This fixed contact earths one pole of a 40.5 kV gas switch when a pair of swinging blades grips it, and must carry 25 kA for 2 s and take the arc of closing onto a live cable. It stands on a Ø24 mm copper terminal with an M8 hole and two Ø4.1 dowel holes 17 mm apart along the shaft; from the seat's centre the blades' shaft lies 118 mm to the side and 13 mm down, and the earthed blades, 35 mm wide and reaching 106 mm, point 30° above level on the terminal's side, having come from below. At rest their faces are 29.6 mm apart, each can spread about 1.2 mm, their other ends climb a contact whose full section begins 8 mm ahead of the blades' centreline and the two climbs mustn't coincide, the closed blades stand upright through the shaft and need 40 mm of gas, and 1,800 are needed a year.

A foot, a slanting arm and a thick knob suit forging in copper, with milling only on the seat, the screw's face and the gripping lands. Silver plating keeps the joints' resistance low.

The arm is Ø20 mm: 25,000 / 314 = 80 A/mm², about 65 K of warming in 2 s. The seat, less its holes, keeps 364 mm². The foot is 27 mm high under the M8 screw, and two pressed dowels stop the arm from turning out of the blades' plane.

The knob is a Ø34 round with lands 32 mm apart, which spread each blade by 1.2 mm. It points down toward the coming blades. Its 15° lead-in starts 12 mm ahead of their centreline, 4 mm before the other contact's, so the climbs are staggered. A 15 mm nose radius takes the arc and keeps the field low. The rounded back stays about 44 mm from the closed blades.

The model, in CadQuery:

```python
"""Earth contact."""

from math import cos, radians, sin, tan
import cadquery as cq

STEP = 60  # degrees from closed to open, and from open to earthed
EARTH_D = 24
EARTH_SCREW_Y = 118
EARTH_SEAT_H = 13
HEAD_D, CONTACT_T = 34, 32  # heads and knobs are rounds along the blades' path; across their two lands
TRACK_R, KNOB_R = 98, 90  # of the heads and of the earthing knobs, from the shaft's axis
HEAD_BACK = 5
EARTH_TOP_H, EARTH_SPOT_D = 40, 28  # spot face for its screw
EARTH_POST_L = EARTH_TOP_H - EARTH_SEAT_H
KEY_PIN_D = 4
KEY_PIN_X = 8.5
KEY_PIN_DEPTH = 8
ARM_D, ARM_Z, ARM_BLEND = 20, 13, 2  # 80 A/mm2 at 25 kA
KNOB_FRONTS = (8, 12)  # where the lower and the earth knob begin to taper: the blades climb one knob at a time
KNOB_LEAD, KNOB_NOSE = 15, 15  # degrees of the lead-in; radius of the nose, which takes the arc of a make onto earth
CLEAR = {4: 4.5, 6: 6.6, 8: 9}
DRILL_POINT = 118  # degrees
DOWEL_PRESS = 0.02  # a dowel reamer's undersize


def drill_tip(d):
    return d / 2 / tan(radians(DRILL_POINT / 2))


def drilled(d, depth):
    """A blind hole from z = 0 upward, with the drill's point above it."""
    return (
        cq.Workplane("XZ")
        .polyline([(0, 0), (d / 2, 0), (d / 2, depth), (0, depth + drill_tip(d))])
        .close()
        .revolve(360, (0, 0, 0), (0, 1, 0))
    )


def knob(front):
    """An earthing knob: a head that runs out in a lead-in and a round nose."""
    a, length = radians(KNOB_LEAD), HEAD_BACK + front
    taper = (HEAD_D / 2 - KNOB_NOSE * cos(a)) / tan(a)
    centre = length + taper - KNOB_NOSE * sin(a)
    ball_mid, nose_mid = radians(-45), radians((KNOB_LEAD + 90) / 2)
    return (
        cq.Workplane("XZ")
        .moveTo(0, -HEAD_D / 2)
        .threePointArc((HEAD_D / 2 * cos(ball_mid), HEAD_D / 2 * sin(ball_mid)), (HEAD_D / 2, 0))
        .lineTo(HEAD_D / 2, length)
        .lineTo(KNOB_NOSE * cos(a), length + taper)
        .threePointArc(
            (KNOB_NOSE * cos(nose_mid), centre + KNOB_NOSE * sin(nose_mid)),
            (0, centre + KNOB_NOSE),
        )
        .close()
        .revolve(360, (0, 0, 0), (0, 1, 0))
    )


def knob_place(turn):
    """The centre of a knob's ball end, where the blades' upper end stands after that turn. Its z faces the coming blades."""
    return cq.Location((0, 0, 0), (1, 0, 0), turn) * cq.Location(
        cq.Plane((0, -HEAD_BACK, KNOB_R), (1, 0, 0), (0, 1, 0))
    )


EARTH_KNOB_AT = cq.Location((0, -EARTH_SCREW_Y, -EARTH_SEAT_H)) * knob_place(2 * STEP + 180)


def earth_forging():
    """A straight arm from the foot to the ball end of the knob."""
    start = cq.Vector(0, 0, ARM_Z)
    run = cq.Vector(EARTH_KNOB_AT.toTuple()[0]) - start
    arm = (
        cq.Workplane(cq.Plane(start, run.cross(cq.Vector(1, 0, 0)), run))
        .circle(ARM_D / 2)
        .extrude(run.Length)
    )
    foot = (
        cq.Workplane("XY")
        .circle(EARTH_D / 2)
        .extrude(ARM_Z + ARM_D)
        .rotate((0, 0, 0), (0, 0, 1), 90)
    )
    head = knob(KNOB_FRONTS[1]).val().moved(EARTH_KNOB_AT)
    return (
        arm.union(cq.Workplane(obj=head))
        .edges("not(%LINE or %CIRCLE)")
        .fillet(ARM_BLEND)
        .union(foot)
        .edges("not(%LINE or %CIRCLE)")
        .filter(lambda e: e.Center().y > -EARTH_D / 2)  # where the arm enters the foot
        .fillet(ARM_BLEND)
    )


def make_earth_contact():
    """Its seat is z = 0, and takes 69 A/mm2 at 25 kA."""
    spot = cq.Workplane("XY", origin=(0, 0, EARTH_POST_L)).circle(EARTH_SPOT_D / 2).extrude(ARM_D)
    lands = cq.Workplane("XY").box(CONTACT_T, 4 * TRACK_R, 4 * TRACK_R)
    screw = cq.Workplane("XY").circle(CLEAR[8] / 2).extrude(EARTH_POST_L)
    dowel = drilled(KEY_PIN_D - DOWEL_PRESS, KEY_PIN_DEPTH)
    return (
        earth_forging()
        .cut(spot)
        .intersect(lands)
        .cut(screw)
        .cut(dowel.translate((-KEY_PIN_X, 0, 0)))
        .cut(dowel.translate((KEY_PIN_X, 0, 0)))
    )


result = make_earth_contact()
```
